Motors sold online travel by parcel and may lie in a workshop for weeks. The open power socket has to stay clean until the customer plugs in the cable.

- The socket's barrel is 33 across, smooth, with a 0.75 chamfer at its top. This diameter runs 13 down from the top; below it the neck is 31.5.
- The cap must hold through shaking and knocks, yet come off by hand without a tool.
- It may stand at most 25 above the barrel.
- It must not scratch the barrel's black paint or leave anything inside.
- It is removed once and may be thrown away, so it should cost a few cents.
- 6,000 a year.

A soft cap that grips by its own stretch needs no thread or catch and can't scratch the paint. TPE is moulded in one shot, which keeps it cheap.

Only a land 3 long under the roof grips: it is 32.5 across, 0.5 less than the barrel, and bears on the 2.25 below the barrel's chamfer. Below it the bore opens to 34.2 at the mouth, so the cap finds the barrel easily and only the last few millimetres need a push. It covers 11.5 of the barrel and stays clear of the neck.

The land is at the deep end of the bore, so the mould's core draws straight out. Outside, the cap widens from 36.5 to 39 and ends in a rim of 40.5, under which fingertips can pull. The mould parts below that rim. The roof is 1.5 thick, and a pip 5 across and 6 high on it can be pinched as well. The cap stands 7.5 above the barrel.

The part in FreeCAD (millimetres):

```python
"""Dust cap. Stations run up Z from its mouth; the barrel's top meets the roof at 11.5."""

import math

import FreeCAD as App
import Part
from FreeCAD import Vector

SOCKET_D = 33
CAP_H, CAP_MOUTH_D, CAP_TOP_D, CAP_RIM_D, CAP_RIM_H, CAP_WALL = 13, 36.5, 39, 40.5, 2.5, 1.5
PIP_D, PIP_H = 5, 6
CAP_GRIP = 0.5


def outline(points):
    """A closed outline; a third number rounds that corner. On XZ it is a half section, in radius and station."""
    corners = [Vector(p[0], 0, p[1]) for p in points]
    edges = []
    starts, ends = [], []
    arcs = []
    for i, (x, z, *radius) in enumerate(points):
        corner = corners[i]
        start = end = corner
        arc = None
        if radius:
            back = (corners[i - 1] - corner).normalize()
            ahead = (corners[(i + 1) % len(corners)] - corner).normalize()
            half = back.getAngle(ahead) / 2
            setback = radius[0] / math.tan(half)
            start, end = corner + back * setback, corner + ahead * setback
            middle = corner + (back + ahead).normalize() * (radius[0] / math.sin(half) - radius[0])
            arc = Part.Arc(start, middle, end).toShape()
        starts.append(start)
        ends.append(end)
        arcs.append(arc)
    for i, arc in enumerate(arcs):
        if arc:
            edges.append(arc)
        edges.append(Part.LineSegment(ends[i], starts[(i + 1) % len(starts)]).toShape())
    return Part.Face(Part.Wire(edges))


def revolved(face):
    return face.revolve(Vector(0, 0, 0), Vector(0, 0, 1), 360)


def cap_room():
    """The cap's inside: a land under the roof grips the socket's barrel."""
    r, roof = SOCKET_D / 2, CAP_H - CAP_WALL
    return revolved(outline([(0, 0), (r + 0.6, 0), (r + 0.3, 0.8), (r + 0.15, roof - 4), (r - CAP_GRIP / 2, roof - 3), (r - CAP_GRIP / 2, roof), (0, roof)]))


rim, pip = CAP_H - CAP_RIM_H, PIP_D / 2
cap = revolved(outline([(0, 0), (CAP_MOUTH_D / 2, 0, 0.6), (CAP_TOP_D / 2, rim), (CAP_RIM_D / 2, rim), (CAP_RIM_D / 2 - 0.1, CAP_H, 1.6),
                        (pip + 0.2, CAP_H, 0.5), (pip, CAP_H + PIP_H, 1.2), (0, CAP_H + PIP_H)]))
cap = cap.cut(cap_room())

result = cap
Part.show(result)
```
